Turning the key in a cabinet latch must block its handle, and this part does the blocking. It is fixed for good on a 5 mm square tail with 0.8 mm corners and turns 90 degrees with it. Around it, on the back of the lock barrel, is a recess of 8.7 mm radius with one quadrant left open; the quadrant's edges run 3.5 mm outside the tail's two centrelines and serve as end stops. In the locked position it must enter a slot, 4 mm wide along the tail, in a plastic wall 12.2 to 14 mm from the axis. A 60 N tug on the handle brings 122 N onto it there, along the tail's direction. Indoor use, 20,000 a year.

The load bends a short arm across its thickness, so I want steel and a simple outline: 3 mm DC01, blanked and pierced in one stroke, tumbled and zinc plated. In the 4 mm slot that leaves 0.5 mm on each face.

The arm is 7 mm wide, so its flanks meet the quadrant's edges exactly a quarter turn apart. It reaches 15 mm from the axis and so crosses the whole wall. If it bears at the wall's outer face, the bending where it joins the hub is 122 N x 6.6 mm / 10.5 mm³ = 77 MPa, which plain steel carries easily.

The hub is 16.4 mm across and runs in the recess with 0.5 mm of clearance. Its 5.2 mm square hole slips over the tail before staking. The arm's corners are rounded to 1 mm in the outline, which spares the punch and die; it finds the slot by the 0.5 mm on each face.

The model, in CadQuery:

```python
"""Cam."""

import math

import cadquery as cq

CORNER_R = 0.8
TAIL = 5
CAM_T = 3
CAM_D = 16.4
CAM_W = 7
CAM_R = 15

# heights at which the sides of the lobe meet the round body and the tip arc
root_z = math.sqrt((CAM_D / 2) ** 2 - (CAM_W / 2) ** 2)
tip_z = math.sqrt(CAM_R**2 - (CAM_W / 2) ** 2)

square_hole = (
    cq.Workplane("XZ")
    .rect(TAIL + 0.2, TAIL + 0.2)
    .extrude(-CAM_T)
    .edges("|Y")
    .fillet(CORNER_R)
)

cam = (
    cq.Workplane("XZ")
    .moveTo(-CAM_W / 2, root_z)
    .lineTo(-CAM_W / 2, tip_z)
    .threePointArc((0, CAM_R), (CAM_W / 2, tip_z))
    .lineTo(CAM_W / 2, root_z)
    .threePointArc((0, -CAM_D / 2), (-CAM_W / 2, root_z))
    .close()
    .extrude(-CAM_T)
    .edges("|Y")
    .fillet(1)
    .cut(square_hole)
)

result = cam
```
